This arm carries the robot's right driven wheel and lets it move 10 mm up and down. Datum: the wheel's axis, at the arm's inner face.

- Pivot: 125 forward, 47 down. A shoulder screw's M10 end passes through; it swings 4.7° each way.
- Outside: a bearing housing, 84 across, with a spigot of 46 × 4. Inside: the gearmotor. Four M5 screws on a 70 circle, at 45°, hold both.
- A 30 mm square bar from the other arm ends on the inner face, 68 forward and 28 down, with four M5 threads 18 apart each way.
- The tyre, 170 across, runs 8 outboard of the inner face.
- A 24 mm coil spring stands 62 behind the axis and 23 inboard, its foot 17 below the axis. An upright 8 mm rod, fixed to the chassis, runs through it.

Worst case, the wheel bears 350 N. Floors may be wet. 300 a year.

One piece has to join the wheel, pivot, cross bar and spring. I cut it from 5 mm S355 by laser and bend a single tab inward as the spring's seat, so nothing is welded.

The tab is 34 wide. At full bump the seat takes 350 × 125/187 = 234 N, 23 mm from the arm's face. That is 5.4 N m on a section of 34 × 5, or 38 N/mm², far below the steel's 355.

The rod stays upright while the arm swings, and the seat shifts about 3 mm fore and aft. The rod's hole is therefore a slot of 16 × 9.5, which leaves 4 mm each way.

With 5 mm of plate the tyre passes only 3 mm from the outer face. The four bar screws are countersunk there, because cap heads, 5 high, would foul the tyre. The hole for the housing's spigot is 46.4, and the 5 mm plate is thicker than the spigot is long, so the housing's flange seats flat. Powder coat keeps the wet off.

The model, in CadQuery:

```python
"""Right swing arm."""

import math
import cadquery as cq

CLEAR = {2.2: 2.6, 3: 3.4, 4: 4.5, 5: 5.5, 6: 6.6, 8: 9}  # clearance holes by thread


def sin(a): return math.sin(math.radians(a))


def cos(a): return math.cos(math.radians(a))


def polar(r, bearing): return (r * sin(bearing), -r * cos(bearing))


def grid(w, h, x=0, y=0): return [(x + i * w / 2, y + k * h / 2) for i in (-1, 1) for k in (-1, 1)]


WHEEL_D = 170
AXLE_Z = WHEEL_D / 2
ARM_X, ARM_T, ARM_BOSS_R, ARM_BEND = 157, 5, 42, 7.5  # inner face of the swing arm
ARM_L = 125
PIVOT_Z = 38
BAR_AT = (-68, 57)
BAR_PITCH = 18
SPRING_AT, SEAT_Z, SEAT_W = (134, 62), 68, 34  # the spring stands on a tab of the arm
ROD_D = 8
MOTOR_PCD = 70
HUB_SPIGOT = 46


def on_circle(pcd): return [polar(pcd / 2, b) for b in (45, 135, 225, 315)]


ARM_BAR_HOLES = grid(BAR_PITCH, BAR_PITCH, -BAR_AT[0], BAR_AT[1] - AXLE_Z)


def swing_arm_blank():
    """The left one. z runs outboard from its inner face, x to the front, y up; the axle is at the origin."""
    seat, tab, drop = SEAT_Z - AXLE_Z, (-SPRING_AT[1] - SEAT_W / 2, -SPRING_AT[1] + SEAT_W / 2), PIVOT_Z - AXLE_Z
    boss = cq.Workplane("XY").circle(ARM_BOSS_R).extrude(ARM_T)
    pivot = cq.Workplane("XY").center(ARM_L, drop).circle(15).extrude(ARM_T)
    beam = (
        cq.Workplane("XY")
        .polyline([(-8, -32), (ARM_L - 3, drop - 14), (ARM_L + 7, drop + 13), (14, 34)])
        .close()
        .extrude(ARM_T)
    )
    wing = (
        cq.Workplane("XY")
        .polyline([(0, seat + 14), (tab[1], seat + 14), (tab[1], seat + ARM_BEND), (tab[0], seat + ARM_BEND), (tab[0], 22), (0, 32)])
        .close()
        .extrude(ARM_T)
        .edges("|Z").edges("<X").edges(">Y")
        .fillet(10)
    )
    arm = (
        boss.union(pivot).union(beam).union(wing)
        .faces(">Z").workplane(origin=(0, 0, 0))
        .hole(HUB_SPIGOT + 0.4)
        .faces(">Z").workplane(origin=(0, 0, 0))
        .pushPoints(on_circle(MOTOR_PCD))
        .hole(CLEAR[5])
        .faces(">Z").workplane(origin=(0, 0, 0))
        .pushPoints([(ARM_L, drop)])
        .hole(10.2)
    )
    bend_y, tab_end = seat + ARM_BEND, SPRING_AT[0] - ARM_X - 16
    spring_tab = (
        cq.Workplane("YZ", origin=(tab[0], 0, 0))
        .moveTo(bend_y + 1, ARM_T)
        .lineTo(bend_y, ARM_T)
        .tangentArcPoint((seat - ARM_T, -ARM_BEND), relative=False)
        .lineTo(seat - ARM_T, tab_end)
        .lineTo(seat, tab_end)
        .lineTo(seat, -ARM_BEND)
        .tangentArcPoint((bend_y, 0), relative=False)
        .lineTo(bend_y + 1, 0)
        .close()
        .extrude(SEAT_W)
    )
    slot = (
        cq.Workplane("XZ", origin=(-SPRING_AT[1], seat, SPRING_AT[0] - ARM_X))
        .slot2D(ROD_D + 8, ROD_D + 1.5)
        .extrude(ARM_T)
    )
    return arm.union(spring_tab).cut(slot)


def make_swing_arm():
    """The cross bar's screws are sunk, because the tyre runs past them."""
    return (
        swing_arm_blank()
        .faces(">Z").workplane(origin=(0, 0, 0))
        .pushPoints(ARM_BAR_HOLES)
        .cskHole(CLEAR[5], 11.2, 90)  # ISO 10642 M5
    )


result = make_swing_arm().mirror("YZ")
```
